- A robot's 80 mm column slides 320 mm up and down through a plastic seal ring in the top flange. This part keeps the ring in its pocket from below.
- Datum: column axis, and the flange's flat inner roof, which faces down.
- The pocket goes up from the roof, 95 mm in diameter and 5.1 mm deep. The ring in it is 93 mm outside, 80.3 mm inside and 5 mm thick. It must stay free to float sideways with the column.
- The roof has four M3 threads on a 104 mm circle.
- Nothing but the ring may touch the column.
- A motor rises to 7.6 mm below the roof, and a skirt of 187 mm bore surrounds the space.
- Load: the ring's weight, and its light drag as the column descends.
- Clean, dry air; 200 a year.

The ring only has to be kept from dropping, so a flat washer under the roof is enough. It is laser-cut from 2 mm stainless, tumbled to take off the burr and passivated. It needs no bend and no machined face.

The 83 mm bore is set from both sides. The seal can move 1 mm in its pocket and the column 0.15 mm in the seal, so the ring lets the column stray 1.15 mm. The bore leaves 1.5 mm, and the column cannot reach it. Under the 93 mm ring there is still a ledge 5 mm wide, or 4 mm when the ring has floated fully to one side.

The pocket's own 0.1 mm of spare depth keeps the ring free, so the retainer can be screwed hard against the roof. An outside diameter of 114 mm leaves 3.3 mm of metal beyond the screw holes. Sheet and button heads together hang down 3.7 mm, which clears the motor by almost 4 mm.

CAD program (build123d, mm):

```python
"""Seal retainer. Its underside lies at z = 0; its top, at z = 2, bears on the flange's roof."""

from dataclasses import dataclass
from build123d import *

SEAM_TURN = -39
ROOF_Z = 616
RETAINER_D, RETAINER_T, RETAINER_CIRCLE = 114, 2, 104
COLUMN_D = 80
BODY = Rot(0, 0, SEAM_TURN)
DOWN = Rot(180, 0, 0)
AT_RETAINER = BODY * Pos(0, 0, ROOF_Z - RETAINER_T)
CLEAR = {2: 2.4, 2.5: 2.9, 3: 3.4, 4: 4.5, 5: 5.5, 8: 9}
COUNTERBORE = {2: 4.3, 2.5: 5, 3: 6, 4: 8, 5: 9.5, 8: 15}
BUTTON = "ISO7380"
SUNK = "ISO10642"


@dataclass
class Screws:
    """Like screws of one joint. Each place lies under a head, with the shank along its -z; grip is the length that passes before the thread."""

    name: str
    standard: str
    d: float
    length: float
    grip: float
    places: list


def ring(at, circle, count, start=0):
    return [at * Rot(0, 0, start + 360 * k / count) * Pos(circle / 2, 0, 0) for k in range(count)]


RETAINER_SCREWS = Screws("Retainer screw", BUTTON, 3, 8, RETAINER_T, ring(AT_RETAINER * DOWN, RETAINER_CIRCLE, 4))
ON, UNDER, CUT = (Align.CENTER, Align.CENTER, Align.MIN), (Align.CENTER, Align.CENTER, Align.MAX), Mode.SUBTRACT


def seen_from(at, places):
    return [at.inverse() * p for p in places]


def drill(screws, at, sink=0, part=slice(None)):
    """Clearance holes in the piece that stands at `at`: countersunk for sunk heads, counterbored by `sink`."""
    with Locations(*seen_from(at, screws.places[part])):
        Cylinder(CLEAR[screws.d] / 2, screws.length, align=UNDER, mode=CUT)
        if screws.standard == SUNK:
            Cone(screws.d / 2, 1.12 * screws.d, 0.62 * screws.d, align=UNDER, mode=CUT)
        if sink:
            Cylinder(COUNTERBORE[screws.d] / 2, sink, align=ON, mode=CUT)


with BuildPart() as p:
    Cylinder(RETAINER_D / 2, RETAINER_T, align=ON)
    Hole(COLUMN_D / 2 + 1.5)
    drill(RETAINER_SCREWS, AT_RETAINER)

result = p.part
```
